- Closes the back of a 3D printer's controller case, and comes off for work on the wiring.
- Case: 133 mm wide and 103 mm high outside, the outline's corners rounded 2 mm, walls 2.5 mm.
- Threads in the case: four M3, on a rectangle of 120 × 90 mm about its middle.
- Inside: a 24 V circuit board whose motor drivers give off heat. A 40 mm fan on the case's top moves air through a 36 mm round hole; the lid should let that air pass freely.
- Nothing is mounted on the lid. It only has to bear handling.
- Workshop air, 15 to 30 °C, with some dust.
- One a year.

With nothing to carry, this can be a flat plate: 3 mm PETG, printed lying down, with the case's outline and four 3.4 mm screw holes.

The air decides the rest. The fan's hole has 1,020 mm² of area. Two rows of twelve slots, each 3 × 31.5 mm, open 2,270 mm², over twice as much, so the lid doesn't choke the fan.

The slots are narrow enough to keep fingers and most dropped screws off the board. At 8 mm pitch they leave 5 mm bars between them, and an 8 mm strip between the rows ties the bars together at mid-height. The slots end 16 mm short of the top and bottom edges, so the corners around the screws stay solid.

The model, in build123d:

```python
"""Controller lid, drawn upright as it stands on the case: its inner face is y = 0, and its middle is at x = 54.5, z = 0. Lay it flat to print."""

from functools import cache
from build123d import *

CLEAR = {2: 2.4, 3: 3.4, 4: 4.5, 5: 5.5, 6: 6.6, 8: 9, 10: 10.6}  # clearance holes
WALL = 2.5
LID_T = 3
POST = 8
CASE_LEFT = -12  # x of the lid's side edge nearer the origin
CASE = (133, 50, 103)
ADD = Mode.ADD
CUT = Mode.SUBTRACT


def about(size, middle=0):
    return middle - size / 2, middle + size / 2


def corners(a, b, middle=(0, 0)):
    return [(u, v) for u in about(a, middle[0]) for v in about(b, middle[1])]


def across(axis, span):
    """The sketch plane for a feature that runs along an axis between two limits; its coordinates are the other two, in x, y, z order."""
    return {"x": Plane.YZ.offset(min(span)), "y": Plane.XZ.offset(-max(span)), "z": Plane.XY.offset(min(span))}[axis]


def pad(axis, outline, span, mode=ADD, r=0):
    """An outline, with corners rounded by r, extruded along an axis."""
    plane = across(axis, span)
    with BuildSketch(plane) as sketch:
        Polygon(*outline, align=None)
        if r:
            fillet(sketch.vertices(), r)
    extrude(sketch.sketch, abs(span[1] - span[0]), dir=plane.z_dir, mode=mode)


def block(x, y, z, mode=ADD, r=0, axis="z"):
    """A box between limits, with the edges along one axis rounded by r."""
    u, v, span = {"x": (y, z, x), "y": (x, z, y), "z": (x, y, z)}[axis]
    pad(axis, [(u[0], v[0]), (u[1], v[0]), (u[1], v[1]), (u[0], v[1])], span, mode, r)


def rounds(axis, centres, d, span, mode=ADD):
    plane = across(axis, span)
    with BuildSketch(plane) as sketch:
        with Locations(*centres):
            Circle(d / 2)
    extrude(sketch.sketch, abs(span[1] - span[0]), dir=plane.z_dir, mode=mode)


def holes(axis, centres, d, span):
    rounds(axis, centres, d, span, CUT)


def lid_screws(size):
    wide, _, high = size
    return corners(wide - 2 * WALL - POST, high - 2 * WALL - POST, (CASE_LEFT + wide / 2, 0))


def case_lid(size):
    wide, _, high = size
    block((CASE_LEFT, CASE_LEFT + wide), (0, LID_T), about(high), r=2, axis="y")
    holes("y", lid_screws(size), CLEAR[3], (0, LID_T))


@cache
def make_controller_lid():
    slots, slot, pitch = 12, 3, 8
    with BuildPart() as p:
        case_lid(CASE)
        for k in range(slots):
            for s in (1, -1):
                block(about(slot, CASE_LEFT + 20 + pitch * k), (0, LID_T), (s * 4, s * (CASE[2] / 2 - 16)), CUT)
    return p.part


result = make_controller_lid()
```
